Solder tails under a switch module's board, carrying up to 14 V, stand 2.8 mm above a bare steel floor. A bowed floor or a lost screw must not short them.

What is needed, with x and y from the middle of the board's rear edge, in mm:
- Cover the floor at least over x ±160, y 15 to 235. The floor runs from y = 13.5 to 241.5, and further standoffs begin at x ±164.
- Clear standoffs of 5.4 mm diameter at (-64,232) (18,232) (72.5,232) (-98.5,183.5) (-95.5,120.5) (-17.5,84.5) (-103,41) (55.5,46) (69,108), at x 70.7 and 122.9 with y 45.8 and 93.8, and at x 78.1 and 130.3 with y 117 and 165.
- Stay in place for life in air up to 55 °C, and not feed a flame.
- 20,000 a year.

A flat film is enough, since nothing loads it. I choose flame-retardant polycarbonate (V0), 0.25 mm thick, with an adhesive back. It takes little of the 2.8 mm under the tails.

The sheet is 324 x 226 mm with 3 mm corner radii. It ends 2 mm short of the outer standoffs, so it needs no notches there.

The 17 holes are 7.5 mm in diameter round 5.4 mm barrels. That leaves 1.05 mm all round, enough to lay a large, limp film by hand without it riding up on a standoff.

A steel-rule die can cut outline and holes in one stroke. The narrowest web, 4.25 mm, lies between the three front holes and the edge; it carries nothing once the film is stuck down, but the die needs it. With the front edge at y = 236.5 the film would still cover what it must, but the web would be 0.75 mm. The die's rules are themselves about 0.7 mm thick, so almost no die board would be left between them to hold them. The front edge therefore lies at y = 240, and the film still ends 1.5 mm short of the floor's front end.

The part in CadQuery (millimetres):

```python
"""Insulator."""

import cadquery as cq

SCREWS = [(-167, 232), (-64, 232), (18, 232), (72.5, 232), (167, 232), (-98.5, 183.5), (171.5, 144.5), (-168.5, 117),
          (-95.5, 120.5), (-17.5, 84.5), (-103, 41), (171.5, 26), (-167, 31), (55.5, 46), (69, 108)]
REAR_Y, FRONT_Y = 14, 240  # the front edge leaves the die a web of 4.25 beside the front holes
FILM, FILM_W, FILM_HOLE = 0.25, 324, 7.5
ASICS = [(96.8, 69.8), (104.2, 141)]
POST_PITCH = (52.2, 48)
POSTS = [(x + i * POST_PITCH[0] / 2, y + j * POST_PITCH[1] / 2) for x, y in ASICS for i in (-1, 1) for j in (-1, 1)]

holes = cq.Workplane("XY").pushPoints(SCREWS + POSTS).circle(FILM_HOLE / 2).extrude(FILM)

film = (
    cq.Workplane("XY")
    .center(0, (REAR_Y + FRONT_Y) / 2)
    .rect(FILM_W, FRONT_Y - REAR_Y)
    .extrude(FILM)
    .edges("|Z")
    .fillet(3)
    .cut(holes)
)

result = film
```
